This piece joins two parallel beams at one end of a linear gantry and carries the belt motor between them.

Use the motor's axis as datum, x along the beams.

- Beams: 40 mm wide, centred at y = ±175, tops level. They end at x = +30, against a side frame. Each has M5 threads in its top at x = -13 and +3.
- Motor: size 23, 0.75 kg, standing on top with its shaft down. Pilot 38.1 mm, four M5 screws on a 47.1 mm square. The screws reach 5 mm below the motor's flange.
- Belt: its middle runs 20 mm below the motor's face and pulls the shaft with 130 N toward -x.
- A sheet shelf begins at x = -34.

The pulley must not shift by more than 0.1 mm under load. Clean indoor air. Make 500 a year.

The belt pulls in the plate's own plane, where a flat strip is stiffest, so no ribs or folds are needed. I cut it by laser from 6 mm aluminium, then drill, tap and anodise it.

It is 390 mm long, to the beams' outer edges, and 59.5 mm wide. Its inner long edge stops 4 mm short of the shelf, and its outer one 0.5 mm short of the beams' ends and the side frame. If it were flush with them, a plate cut too wide or screwed down too far out would hold the frame off the beams. The play in the screw holes can take up 0.25 mm of that gap, which leaves 0.25 mm for errors in cutting and drilling. Over the 310 mm between the beams, 130 N bends the 59.5 mm plate 130 x 310³ / (48 x 69,000 x 105,300) = 0.01 mm. The belt runs 17 mm under the plate's middle and also twists it, which adds about 0.03 mm at the belt, not counting the weakening by the pilot hole.

The pilot hole is 38.4 mm. The motor's four M5 threads go right through the plate, and 5 mm of them is used, a full diameter. They lie 6.45 mm from the inner long edge and 5.95 mm from the outer one. Four 5.5 mm holes take the screws into the beams.

The part in CadQuery (millimetres):

```python
"""Motor end plate. The motor's axis is at x = 470, y = -80, and the beams' tops are at z = 30."""

import cadquery as cq

INNER = 500
BEAM_W, BEAM_H, BEAM_Y = 40, 30, (-255, 95)
END_W, END_T = 60, 6  # from the beams' ends to the plate's inner edge; thickness
END_GAP = 0.5  # keeps the plate's outer edge off the side frame
X_BELT_Y, X_PULLEYS = -80, (-478, 470)
MOTORS = {  # NEMA frames: side, length with encoder or brake, bolt square, screw, pilot, shaft and its length
    "X": dict(side=56.4, long=64, square=47.1, screw=5, pilot=38.1, shaft=6.35, out=24),
}
CLEARANCE = {5: 5.5}


def end_plate(side):
    """Joins the two beams at one end; its origin is midway along them, level with their undersides."""
    middle = (side * (INNER - (END_GAP + END_W) / 2), sum(BEAM_Y) / 2)
    screws = [(side * x, y) for x in (INNER - 43, INNER - 27) for y in BEAM_Y]
    return (
        cq.Workplane("XY", origin=(0, 0, BEAM_H))
        .center(*middle)
        .rect(END_W - END_GAP, BEAM_Y[1] - BEAM_Y[0] + BEAM_W)
        .extrude(END_T)
        .edges("|Z")
        .fillet(2)
        .faces(">Z")
        .workplane(origin=(0, 0, 0))
        .pushPoints(screws)
        .hole(CLEARANCE[5])
    )


motor = MOTORS["X"]
plate = (
    end_plate(1)
    .faces(">Z")
    .workplane(origin=(X_PULLEYS[1], X_BELT_Y, 0))
    .hole(motor["pilot"] + 0.3)
    .faces(">Z")
    .workplane(origin=(X_PULLEYS[1], X_BELT_Y, 0))
    .rarray(motor["square"], motor["square"], 2, 2)
    .hole(motor["screw"])
)

result = plate
```
